Please design the ring that holds the camera window on the nose of an underwater vehicle.

Heights are from the flat front face of the aluminium housing. The glass stands on that face: a flange Ø48 x 3, then a Ø39 step up to 8 mm. A soft flat gasket, Ø39.5 to Ø47 and 1 mm thick, lies on the flange and should end up 0.85 mm thick. The housing has four M3 threads, 4.7 mm deep, on a Ø57 circle at 45° to the vertical. A plastic bumper surrounds you with a Ø69.5 hole. Round the hole its front is 13.4 mm up at the sides and falls to 12.9 mm above and below; stay behind that.

The camera sees up to 47° off its axis in water, and nothing may enter that cone. The load on deck is the push of the glass's O-ring, plus 25 N from warm air inside. Expect sea water, sand and knocks. 2,000 a year.

The ring must set the gasket's squeeze without relying on screw torque. Its foot therefore seats metal to metal on the housing, and a recess 3.85 mm deep leaves 0.85 mm over the 3 mm glass flange. The recess is Ø48.3, so the glass drops in freely.

It is round, so it is turned from 6061-T6 bar and anodised against the sea. The outside is Ø69, which leaves 0.25 mm all round in the bumper. The height is 12.7 mm, which is 0.2 mm behind the bumper's front above and below, and 0.7 mm at the sides. A ring of 13.3 mm would still be just behind it at the sides but 0.4 mm proud of it above and below, where a knock would land on the ring. From Ø42 the front flares to Ø67 at about 60° off the axis, outside the 47° view.

Four milled pockets sink the screw heads below the front, where quays can't reach them. Each leaves 6 mm of metal under the head, so an M3 x 10 screw has 4 mm of thread in the housing. The pockets run out into the flare, so sand washes out.

CAD program (FreeCAD, mm):

```python
"""Bezel. The housing's front face is at z = -207, and the ring's front looks toward -z."""

import math
import FreeCAD as App
import Part
from FreeCAD import Vector


def sin(degrees):
    return math.sin(math.radians(degrees))


def cos(degrees):
    return math.cos(math.radians(degrees))


def polar(r, degrees):
    return r * cos(degrees), r * sin(degrees)


M3_CLEAR = 3.4
BEZEL_R = 34.5
NOSE_FACE = -207
NOSE_TIP = -219.7  # 0.2 behind the bumper's front where that is lowest, above and below
WINDOW_D = 39
WINDOW_FLANGE_D = 48
WINDOW_FLANGE = 3
GASKET_FITTED = 0.85
BEZEL_SCREW_R, BEZEL_ANGLES, BEZEL_SCREW_Z, BEZEL_POCKET = 28.5, (45, 135, 225, 315), -213, 7
BEZEL_SCREWS = [polar(BEZEL_SCREW_R, a) for a in BEZEL_ANGLES]


def half_section(points):
    """The face (r, z) of a round piece."""
    return Part.Face(Part.makePolygon([Vector(r, 0, z) for r, z in [*points, points[0]]]))


def slot(start, end, width, z):
    """A slot along x at height z, from the one end's centre to the other's."""
    r = width / 2
    a, b = Vector(start, -r, z), Vector(end, -r, z)
    c, d = Vector(end, r, z), Vector(start, r, z)
    return Part.Face(Part.Wire([
        Part.LineSegment(a, b).toShape(),
        Part.Arc(b, Vector(end + r, 0, z), c).toShape(),
        Part.LineSegment(c, d).toShape(),
        Part.Arc(d, Vector(start - r, 0, z), a).toShape(),
    ]))


BEZEL_RECESS = NOSE_FACE - WINDOW_FLANGE - GASKET_FITTED
BEZEL = [(WINDOW_D / 2 + 0.15, BEZEL_RECESS), (WINDOW_D / 2 + 0.15, -212.6), (21, -212.6), (BEZEL_R - 1, NOSE_TIP), (BEZEL_R - 0.3, NOSE_TIP), (BEZEL_R, NOSE_TIP + 0.3), (BEZEL_R, NOSE_FACE - 0.3),
         (BEZEL_R - 0.3, NOSE_FACE), (WINDOW_FLANGE_D / 2 + 0.45, NOSE_FACE), (WINDOW_FLANGE_D / 2 + 0.15, NOSE_FACE - 0.3), (WINDOW_FLANGE_D / 2 + 0.15, BEZEL_RECESS)]
BEZEL_POCKET_END = 19  # the pockets round the screws run out toward the window

bezel = half_section(BEZEL).revolve(Vector(0, 0, 0), Vector(0, 0, 1), 360)

pocket = slot(BEZEL_POCKET_END, BEZEL_SCREW_R, BEZEL_POCKET, NOSE_TIP).extrude(Vector(0, 0, BEZEL_SCREW_Z - NOSE_TIP))
for angle in BEZEL_ANGLES:
    bezel = bezel.cut(pocket.rotated(Vector(0, 0, 0), Vector(0, 0, 1), angle))

for x, y in BEZEL_SCREWS:
    bezel = bezel.cut(Part.makeCylinder(M3_CLEAR / 2, 16, Vector(x, y, NOSE_TIP - 1)))

result = bezel.removeSplitter()
Part.show(result)
```
